Four hubs per toy, 400,000 a year, join its swinging legs to steel cross shafts, 5 mm across flats. Along the shaft from the toy's middle, a lever's 8 mm sleeve ends at 13.5 mm, notched 1.7 mm wide and 1.15 deep toward its arm; the shaft ends at 26.5; the body's 2 mm wall, split through a 15.3 mm bearing hole, ends at 32; and the leg's face at 32.5 has a 2.3 mm centre hole and four pegs, 3.1 by 2.5 mm, at 4.9 mm radius, ±45° and ±115° from the arm. Each leg swings 71° and must stop 2° past either end on the body's ABS ledges, 189° apart, 9.4 to 11.6 mm from the axis; a child's pull brings 3.7 N m, perhaps shared with the opposite hub through the shaft, and some legs send two 0.7 mm wires through, opposite the arm.

The hub is bearing, coupling and end stop at once. Acetal slides in the plastic wall, and moulding makes it in one piece.

A 15 mm journal turns in the wall, and an 18 mm flange inside keeps the leg from being pulled out. From the flange grows a sector of 12 mm radius. The ledges are 189° apart and the travel with its spare is 75°, which leaves 57° to each side of the arm. Half of 3.7 N m at 10.5 mm is 176 N; on 2.4 by 2.2 mm that is 33 MPa, and the ledges' ABS yields at about 40. Unshared it is 67, acetal's yield, and the ledge is crushed. At 40 MPa one ledge holds 211 N, or 2.2 N m, so the opposite hub must take at least 1.5: to be tested.

The hexagon socket is 0.06 mm tight over 4 mm and stops the shaft at 26.5 mm, and a lug finds the sleeve's notch. Four 3.3 mm holes take the pegs, whose uneven spacing allows one position only. A 1.6 mm hole takes the leg's screw, and a slot open to the rim takes the wires.

The part in FreeCAD (millimetres):

```python
"""Leg hub. Z runs out of the torso, from its middle, and X along the lever's arm. The press bears on the flange, and the shaft stops on the socket's floor."""

import math
import FreeCAD as App
import Part
from FreeCAD import Vector

WALL = 2
PRESS = 0.06  # interference of the hexagon socket on its shaft; the hexagon carries the torque
PILOT_D = 1.6
FLANK_X = 32
LEG_X = 32.5
JOURNAL_D, HUB_FLANGE, HUB_BOSS_D = 15, (18, 2.4), 8.2
HUB_PEG_R = 4.9
HUB_PEG_ANGLES = (45, 115, -115, -45)
HUB_PEG_HOLE_D = 3.3  # all four pegs go in at the scatter of two mouldings
HUB_SLOT_W = 2.4
LEAD_HOLE_R = 5.6
STOP_R = 12
STOP_HALF = 57
CROSS_SHAFT_AF = 5
CROSS_SHAFT_L = 53
GRIP_L, SLEEVE_DRAFT = 4, 0.5  # a long hexagon hole is straight for so far; the rest has that draft, and bears as the load rises
KEY_W, KEY_H = 1.5, 1  # what is pressed on a hexagon goes home only where a lug finds its neighbour's notch
CRANK_X = 11.7
CRANK_T = 1.8


def sin(degrees):
    return math.sin(math.radians(degrees))


def cos(degrees):
    return math.cos(math.radians(degrees))


def tan(degrees):
    return math.tan(math.radians(degrees))


Z = Vector(0, 0, 1)
HUB_END_X = CRANK_X + CRANK_T


def hexagon(af, z):
    """It has a flat toward +X."""
    corner = af / 2 / cos(30)
    return Part.makePolygon([Vector(corner * cos(angle), corner * sin(angle), z) for angle in (30, 90, 150, 210, 270, 330, 30)])


def hex_hole(af, z0, z1):
    """A hexagon hole with a lead-in where it starts. It is straight where it grips, at its far end, and drafted before that."""
    grip = z1 - GRIP_L
    mouth = af + 2 * (grip - z0) * tan(SLEEVE_DRAFT)
    straight = Part.Face(hexagon(af, grip)).extrude(Z * GRIP_L)
    drafted = Part.makeLoft([hexagon(mouth, z0), hexagon(af, grip)], True, True)
    lead_in = Part.makeCone(af / 2 + 0.5, af / 2 - 0.1, 0.6, Vector(0, 0, z0))
    return straight.fuse([drafted, lead_in])


FLANGE_X = FLANK_X - WALL - 0.3

# Flange, with the sector that meets the stops
flange_base = Vector(0, 0, FLANGE_X - HUB_FLANGE[1])
flange = Part.makeCylinder(HUB_FLANGE[0] / 2, HUB_FLANGE[1], flange_base)
sector = Part.makeCylinder(STOP_R, HUB_FLANGE[1], flange_base, Z, 2 * STOP_HALF).rotated(Vector(0, 0, 0), Z, -STOP_HALF)

# Journal, with its seam on the side that the slot opens
journal = Part.makeCylinder(JOURNAL_D / 2, LEG_X - FLANGE_X, Vector(0, 0, FLANGE_X)).rotated(Vector(0, 0, 0), Z, 180)

# Boss and its key lug
boss_l = FLANGE_X - HUB_END_X - 1
boss = Part.makeCone(HUB_BOSS_D / 2, HUB_BOSS_D / 2 + boss_l * tan(SLEEVE_DRAFT), boss_l, Vector(0, 0, HUB_END_X))
lug = Part.makeBox(1, KEY_W, KEY_H, Vector(CROSS_SHAFT_AF / 2 + 0.5, -KEY_W / 2, HUB_END_X - KEY_H))

hub = flange.fuse(sector).removeSplitter()
hub = hub.fuse([journal, boss, lug]).removeSplitter()

# Peg holes
pegs = [
    Part.makeCylinder(HUB_PEG_HOLE_D / 2, LEG_X - FLANGE_X, Vector(HUB_PEG_R * cos(angle), HUB_PEG_R * sin(angle), FLANGE_X))
    for angle in HUB_PEG_ANGLES
]
hub = hub.cut(pegs)

# Pilot hole, and the slot from the rim
pilot = Part.makeCylinder(PILOT_D / 2, 6, Vector(0, 0, LEG_X - 6))
w = HUB_SLOT_W / 2
a, b = Vector(-STOP_R, -w, LEG_X), Vector(-LEAD_HOLE_R, -w, LEG_X)
c, d = Vector(-LEAD_HOLE_R, w, LEG_X), Vector(-STOP_R, w, LEG_X)
slot_wire = Part.Wire([
    Part.LineSegment(a, b).toShape(),
    Part.Arc(b, Vector(-LEAD_HOLE_R + w, 0, LEG_X), c).toShape(),
    Part.LineSegment(c, d).toShape(),
    Part.LineSegment(d, a).toShape(),
])
slot = Part.Face(slot_wire).extrude(Vector(0, 0, -6))
hub = hub.cut([pilot, slot])

# Socket for the cross shaft
hub = hub.cut(hex_hole(CROSS_SHAFT_AF - PRESS, HUB_END_X, CROSS_SHAFT_L / 2))

result = hub.removeSplitter()
Part.show(result)
```
